A flanged ring is screwed round the inspection opening of a vacuum tank, and the joint between them has to stay airtight at 34 kPa of suction with dirty water splashing inside. The tank's opening is 166 mm across in a flat plastic face left as moulded; the ring's flange is 212 mm across, its neck of 162 mm passes down the opening, and six M4 screws, each in a closed-end insert in the tank's wall, pull it down on a 198 mm circle. This gasket fills the joint, and 3,000 are needed a year.

The tank's face is not machined, so the gasket has to fill small hollows under light screw force. Closed-cell EPDM foam does that, and its closed cells don't soak up water. It starts 3 mm thick and is squeezed to 2.

It is cut flat from sheet with a steel-rule die, which is cheap to make and leaves no joint in the ring.

The outside matches the flange at 212 mm and the bore matches the opening at 166 mm, so no edge hangs into the tank. Six 4.4 mm holes clear the screws. Between them and the bore runs an unbroken band almost 14 mm wide. That band does the sealing, so air that creeps in along a screw still has to cross it. Outside the holes 4.8 mm remains, enough that the foam doesn't tear while it is handled.

CAD program (OpenSCAD, mm):

```openscad
// Ring gasket.

$fn = 96;

LID_HOLE = 166;
RING_R = 106;
RING_SCREW_R = 99;
FOAM_T = 3;

outside = 2 * RING_R;
bore = LID_HOLE;
thickness = FOAM_T;

linear_extrude(height = thickness)
    difference() {
        circle(d = outside, $fn = 360);
        circle(d = bore, $fn = 360);
        for (i = [0 : 5])
            rotate(i * 60)
                translate([RING_SCREW_R, 0])
                    circle(r = 2.2);
    }
```
